While a target drone runs up its launch rail, a pin on each side of the forward body slides in a groove and keeps the nose from pitching. The groove is 10.5 mm high and begins 5 mm outboard of the pin's seat, a flat aluminium strip 3 mm thick and 20 mm high with a 6.6 mm hole. The body's skin covers the strip to 3 mm above the seat, with a 17 mm hole round the pin. An M6 lock nut, up to 8 mm high, goes on from inside. Allow 200 N up or down at the middle of the pin's free length, and wetting by sea water; 100 pins are needed a year.

A 10 mm pin leaves 0.5 mm of play in the groove. It stands 10 mm beyond its collar, so about 9 mm lies in the groove, and its end is chamfered to find the way in.

The 16 mm collar fits the skin's hole and stays within the 20 mm strip. It is 4 mm thick, which lifts the sliding length clear of the skin. The collar also spares the thread. With 200 N acting 9 mm from the strip, the 4.6 mm relief alone would bend at about 190 MPa; with the collar's edge bearing 8 mm out, the thread sees some 225 N of tension, or 14 MPa.

The M6 stud is 12 mm long. Past the 3 mm strip, 9 mm remains for the nut. Stainless 316 stands the salt water, and the round shape is turned in two chuckings.

A pin that is round all over would give no hold while the nut goes on: the nut's locking ring would drag it round with up to some 3 N m, and pliers would scar the sliding length. Its outer end therefore has a hexagon socket, 4 mm across flats and 4 mm deep, for a key. The socket is broached on the lathe, in a 4.1 mm hole drilled 6 mm deep, whose last 2 mm take the chips. The hole ends 4 mm short of the collar, where the sliding length bends most.

The part in CadQuery (millimetres):

```python
"""Guide pin."""

import math

import cadquery as cq

GUIDE_COLLAR_D = 16
GUIDE_COLLAR_L = 4
GUIDE_D = 10
GUIDE_L = 10
GUIDE_THREAD = 6
GUIDE_THREAD_L = 12
GUIDE_KEY = 4  # hexagon socket, across flats
GUIDE_KEY_L = 4
GUIDE_PILOT_D = 4.1  # drilled before the socket is broached, and deeper, for the chips
GUIDE_PILOT_L = 6


def stud(thread, length, relief):
    """A thread below z = 0, with its lead-in and its relief."""
    return [(0, -length), (thread / 2 - 1, -length), (thread / 2, 1 - length), (thread / 2, -relief), (thread * 0.38, -relief), (thread * 0.38, 0)]


top = GUIDE_COLLAR_L + GUIDE_L
pin = (
    cq.Workplane("XZ")
    .polyline([*stud(GUIDE_THREAD, GUIDE_THREAD_L, 2), (GUIDE_COLLAR_D / 2, 0), (GUIDE_COLLAR_D / 2, GUIDE_COLLAR_L), (GUIDE_D / 2, GUIDE_COLLAR_L),
               (GUIDE_D / 2, top - 1), (GUIDE_D / 2 - 1, top), (0, top)])
    .close()
    .revolve(360, (0, 0, 0), (0, 1, 0))
    # a key holds the pin here while the lock nut goes on
    .faces(">Z").workplane(origin=(0, 0, top))
    .polygon(6, GUIDE_KEY / math.cos(math.pi / 6))
    .cutBlind(-GUIDE_KEY_L)
    .faces(">Z").workplane(origin=(0, 0, top))
    .hole(GUIDE_PILOT_D, GUIDE_PILOT_L)
)

result = pin
```
